A scrubber's squeegee gathers dirty water, which a vacuum draws up through a hose. This part is the hose's connection on the squeegee's body.

- Body: cast aluminium, 27 mm thick, with a machined through hole of 34 mm. Take its upper face as zero.
- Hose: a rubber cuff of 36.2 mm bore grips between 8 and 32 mm above that face. It is pulled off by hand to clear blockages.
- Passage: at least 25 mm, without a step that catches fibres.
- Loads: the hose tugs sideways as the squeegee swings, and harder when it snags. The joint must stay airtight and must not turn.
- Water with grit and detergent runs through all day.
- Quantity: 1,200 a year.

Grit, detergent and a cuff that is pulled off often would wear a plastic tail or a coating, so the spigot is stainless 303, which turns well. It starts as tube, since most of a solid bar would become chips.

All of it is round, and one straight bore of 29 mm runs through, so nothing inside it catches fibres. Its lower end is 27 mm long and ends flush with the body's underside. At 15 mm, the length of its press fit and taper, it would stop 12 mm short and stand as a 2.5 mm ledge in the body's hole, where fibres may hang, and the passage would miss the brief.

The seat, the upper 13.5 mm of that end, is 34.08 mm across for a 34 mm hole. These 0.08 mm of interference, with a knurl, hold it against turning without a thread or a screw in the wet. The knurl's grooves alone would let air in, so the whole lower end is coated with retaining compound before pressing, which fills them. Below the seat the end is plain and 33.9 mm across. It slides into the hole first, so that the seat starts straight, and a short taper leads on to the seat. A tapered lead at the very tip would leave a groove 0.5 mm wide for fibres; the plain end's gap is 0.05 mm, and the compound fills that too.

Above the face the diameter grows to 38 mm. The 2 mm step stops the press stroke and carries sideways tugs onto the body. The cuff must stretch by 1.8 mm to pass over it, which seals without a clamp; the chamfer at the top helps it on. The tail ends at 32 mm, as deep as the cuff grips.

CAD program (CadQuery, mm):

```python
"""Suction spigot."""

import cadquery as cq

SPIGOT = ((14.5, -27), (16.95, -27), (16.95, -15), (17.04, -13.5), (17.04, 0), (19, 0), (19, 30), (18, 32), (14.5, 32))  # the plain end is flush with the body's underside; the seat's knurl is drawn smooth; the 38 mm tail stretches a cuff of 36.2 mm bore

spigot = cq.Workplane("XZ").polyline(SPIGOT).close().revolve(360, (0, 0, 0), (0, 1, 0))

result = spigot
```
